- Lower half of a worm gearbox that drives a wet mop pad. Datum: the output axis, drawn vertical though its top leans 2 degrees toward +X in the robot, z = 0 on the worm's axis, which runs along X at y = -21.7. A lid closes it from above and holds a second output bearing of the same size, from z = 8 to 13.
- Output: ball bearing 16 mm outside, from z = -8 to -13. A turning 12.8 mm neck leaves below it and needs a seal against water.
- Worm wheel: 37.8 mm across, 12 mm high, centred on z = 0.
- Worm: tip bearing 13 mm outside, x = -13.5 to -18.5. Motor can 28 mm, its face at x = 25, with a 36 x 15.6 x 1.5 mm plate on that face.
- Support: four rubber grommets for 2.5 mm panels and 8 mm holes, at (30, 14), (-30, 14), (-31.5, -30) and (24, -51). Their plane passes z = -2.8 on the output axis and rises 2 degrees toward +X.
- Loads: 1 N m output torque, 3.1 N m tilting the output, 55 N worm thrust.
- The gears must not need adjusting in assembly.
- 120,000 a year.

The housing alone has to hold the gear centres, so it is moulded in glass-filled nylon, which is stiff and takes thread-forming screws. Moulding alone can't hold the close sliding fit of the 16 mm bearing, so that seat is bored to size afterwards.

Walls are 2.4 mm. The wheel runs in a 41 mm room, and three crossed ribs under its floor stiffen it against the tilting load. The worm's tip bearing lies in a half pocket between two shoulders, which takes the thrust both ways once the lid is on.

A slot for the motor's plate sets the motor along the worm and stops it turning. Half a collar, 13 mm long and moulded slightly under the can's size, grips the motor when the lid's half is drawn down.

Below the bearing a 21 mm nose surrounds the neck, with a 16 mm pocket, 2 mm deep, for a felt ring. The four ears are 2.5 mm thick and moulded at the 2 degree slope, so the supports can stay level.

The model, in CadQuery:

```python
"""Gearbox base. Heights here are 51 more than in the brief: the worm's axis lies at z = 51. X and Y are the brief's."""

import math
import cadquery as cq

DRAFT = 1
SLIGHT = 0.6
TILT = 2
MODULE = 0.8
TEETH = 45
WORM_D = 7.2
HELIX = math.degrees(math.asin(MODULE / WORM_D))
WHEEL_D = TEETH * MODULE / math.cos(math.radians(HELIX))
CENTRES = (WHEEL_D + WORM_D) / 2
WORM_Z, BOX_ROOM, BOX_WALL, BOX_BORE = 51, 8, 2.4, 41
TROUGH_HALF, TROUGH_X = 11.5, -12
WORM_TIP = -20.7
TIP_BEARING, TIP_X, TIP_ROOM = (4, 13, 5), -13.5, 11.2  # 624; shut in on shaft and housing, it takes the worm's thrust both ways
BEARING_D = 16
BEARING_W = 5
HOUSING_D, BEARING_FLOAT = BEARING_D + 0.01, 0.1  # bored H7 after moulding: the outer rings, whose load stands still, slide in
FELT_T = 2
NOSE_Z = 33.5
NOSE_D = 21
NOSE_BORE = 13.8
MOTOR_X = 25
MOTOR_D = 28
MOUNT = (36, 15.6, 1.5)
COLLAR_L, COLLAR_SLIT, COLLAR_BORE = 13, 0.4, MOTOR_D - 0.04  # base and lid clamp the motor's can between them
COLLAR_SCREWS = [(MOTOR_X + 8, s * 19.5 - CENTRES, -90 * s) for s in (1, -1)]  # x, y, way to the wall
LID_SCREWS = [(18.6, 18.6, 225), (-18.6, 18.6, 315), (-8, -39, 90), (12, -39, 90)]
EARS = [(30, 14, 205, 12), (-30, 14, 335, 12), (-31.5, -30, 0, 20), (24, -51, 90, 15.5)]  # x, y, way to the wall, length
EAR_Z, EAR_W, EAR_T = 48.2, 13, 2.5
GROMMET_GROOVE = 8
PILOT = 2.3


def polar(radius, angle):
    return radius * math.cos(math.radians(angle)), radius * math.sin(math.radians(angle))


EAR_FRAME = cq.Location((0, 0, EAR_Z), (0, 1, 0), -TILT)  # level when the drive is tilted


def solids(shapes):
    return cq.Workplane("XY").newObject(shapes)


def cone(x, y, root, tip, d, draft=DRAFT):
    """A boss or a cored hole along Z: d across at its tip, growing toward its root."""
    high, start, way = abs(tip - root), cq.Vector(x, y, root), cq.Vector(0, 0, tip - root)
    if not draft:
        return cq.Solid.makeCylinder(d / 2, high, start, way)
    return cq.Solid.makeCone(d / 2 + high * math.tan(math.radians(draft)), d / 2, high, start, way)


def outline(plane, length, width, corner=0):
    """A rectangle, with rounded corners if asked for."""
    if not corner:
        return plane.rect(length, width)
    a, b, r = length / 2, width / 2, corner
    return (
        plane.moveTo(r - a, -b)
        .lineTo(a - r, -b)
        .tangentArcPoint((r, r))
        .lineTo(a, b - r)
        .tangentArcPoint((-r, r))
        .lineTo(r - a, b)
        .tangentArcPoint((-r, -r))
        .lineTo(-a, r - b)
        .tangentArcPoint((r, -r))
        .close()
    )


def slab(x, y, root, tip, length, width, angle=0, corner=0, draft=DRAFT):
    """A rib, pad or pocket along Z: length by width at its root, tapering toward its tip."""
    high = abs(tip - root)
    plane = cq.Workplane(cq.Plane((x, y, root), (*polar(1, angle), 0), (0, 0, tip - root)))
    foot = outline(plane, length, width, corner)
    if not draft:
        return foot.extrude(high).val()
    inset = high * math.tan(math.radians(draft))
    top = foot.workplane(offset=high)
    return outline(top, length - 2 * inset, width - 2 * inset, corner - inset if corner else 0).loft(ruled=True).val()


def lead_in(x, y, mouth, way, d, size=0.4):
    """The chamfer at the mouth of a hole that runs in along way."""
    return cone(x, y, mouth, mouth + way * size, d, 45)


def pilot(x, y, mouth, end):
    """The cored hole for a thread-forming screw."""
    return cone(x, y, mouth, end, PILOT + 0.1 - 2 * abs(end - mouth) * math.tan(math.radians(SLIGHT)), SLIGHT)


def along_x(x0, x1, y, z, d):
    return cq.Solid.makeCylinder(d / 2, abs(x1 - x0), cq.Vector(x0, y, z), cq.Vector(x1 - x0, 0, 0))


def gearbox_half(way):
    """What base (-1) and lid (1) share: the wheel's drum, the worm's trough, the nose for its bearing, the frame for the motor plate and half the motor's collar."""
    outside, start, end = WORM_Z + way * (BOX_ROOM + BOX_WALL), TROUGH_X - BOX_WALL, WORM_TIP - 0.7 - BOX_WALL
    half = TIP_BEARING[1] / 2 + BOX_WALL
    nose = slab((end + TROUGH_X) / 2, -CENTRES, WORM_Z, WORM_Z + way * half, TROUGH_X - end, 2 * half)
    nose = cq.Workplane(obj=nose).edges(">Z" if way > 0 else "<Z").edges("<Y or >Y").fillet(5).val()
    slit = WORM_Z + (COLLAR_SLIT if way > 0 else 0)
    collar = along_x(MOTOR_X + 0.5, MOTOR_X + COLLAR_L + 1, -CENTRES, WORM_Z, MOTOR_D + 2 * BOX_WALL)
    return [
        cone(0, 0, WORM_Z, outside, BOX_BORE + 2 * BOX_WALL - 0.1),
        slab((start + MOTOR_X) / 2, -CENTRES, WORM_Z, outside, MOTOR_X - start, 2 * (TROUGH_HALF + BOX_WALL), corner=2),
        nose,
        slab(MOTOR_X - MOUNT[2] / 2, -CENTRES, WORM_Z, outside, MOUNT[2] + 4.6, MOUNT[0] + 4.8, corner=1),
        collar.intersect(slab(MOTOR_X + 0.5 + COLLAR_L / 2, -CENTRES, slit, WORM_Z + way * MOTOR_D, COLLAR_L - 0.2, 2 * MOTOR_D)),
    ]


def seat_floor(way):
    """The lower bearing stands on its shoulder; the upper one has room above it."""
    return WORM_Z + way * (BOX_ROOM + BEARING_W) + (BEARING_FLOAT if way > 0 else 0)


def gearbox_rooms(way):
    """The hollows of one half. The motor plate's slot sets the motor along the worm and keeps it from turning."""
    inside, plate_x, slot = WORM_Z + way * BOX_ROOM, MOTOR_X - MOUNT[2] / 2, (MOUNT[2] + 0.3, MOUNT[0] + 0.35)
    d, width = TIP_BEARING[1:]
    return [
        cone(0, 0, WORM_Z, inside, BOX_BORE),
        slab((TROUGH_X + plate_x) / 2, -CENTRES, WORM_Z, inside, plate_x - TROUGH_X, 2 * TROUGH_HALF),
        slab(plate_x, -CENTRES, WORM_Z, inside, *slot, draft=0.5),
        slab(plate_x, -CENTRES, WORM_Z, WORM_Z + way * 0.5, slot[0] + 0.8, slot[1] + 0.8, draft=45),
        along_x(MOTOR_X - 0.3, MOTOR_X + COLLAR_L + 2, -CENTRES, WORM_Z, COLLAR_BORE),
        along_x(TROUGH_X + 1, WORM_TIP - 0.7, -CENTRES, WORM_Z, TIP_ROOM),
        along_x(TIP_X + 0.04, TIP_X - width - 0.04, -CENTRES, WORM_Z, d),  # 624 bearing
        slab(TIP_X - width / 2, -CENTRES, WORM_Z, WORM_Z + way * 0.5, width + 0.8, d + 0.8, draft=45),
        cone(0, 0, inside, seat_floor(way), HOUSING_D, 0),  # 688 bearing
        lead_in(0, 0, inside, way, HOUSING_D),
    ]


def ears(z0, z1):
    """The lugs for the grommets, level when the drive is tilted."""
    lugs = []
    for x, y, angle, reach in EARS:
        dx, dy = polar((reach - EAR_W / 2) / 2, angle)
        lugs.append(slab(x + dx, y + dy, z0, z1, reach + EAR_W / 2, EAR_W, angle, 4, 0).moved(EAR_FRAME))
    return lugs


def make_gearbox_base():
    bottom, seat = WORM_Z - BOX_ROOM - BOX_WALL, seat_floor(-1)
    base = cq.Workplane("XY").union(solids(gearbox_half(-1)))
    base = base.union(solids([cone(0, 0, bottom, NOSE_Z, NOSE_D), *(slab(0, 0, bottom, bottom - 3.5, 38, 1.6, angle) for angle in (0, 60, 120))]))
    for x, y, angle in LID_SCREWS:
        dx, dy = polar(3, angle)
        base = base.union(solids([cone(x, y, WORM_Z, bottom, 6.4), slab(x + dx, y + dy, WORM_Z, bottom, 4, 3.4, angle), cone(x, y, WORM_Z, WORM_Z + 1.2, 4.6, 5)]))
    for x, y, angle in COLLAR_SCREWS:
        base = base.union(solids([cone(x, y, WORM_Z, bottom + 0.6, 6.4), slab(x - 4, y, WORM_Z, bottom + 1.6, 5, 1.8), slab(x, y + polar(4.5, angle)[1], WORM_Z, bottom + 1.6, 6, 2.4, angle)]))
    base = base.union(solids(ears(-EAR_T / 2, EAR_T / 2)))
    base = base.cut(solids(gearbox_rooms(-1)))
    base = base.cut(solids([cone(0, 0, NOSE_Z, seat, NOSE_BORE, 0), cone(0, 0, NOSE_Z, NOSE_Z + FELT_T, BEARING_D, 0)]))
    base = base.cut(solids([pilot(x, y, WORM_Z + 2, WORM_Z - 8) for x, y, angle in LID_SCREWS + COLLAR_SCREWS]))
    return base.cut(solids([cone(x, y, -2, 2, GROMMET_GROOVE, 0).moved(EAR_FRAME) for x, y, *_ in EARS]))


result = make_gearbox_base()
```
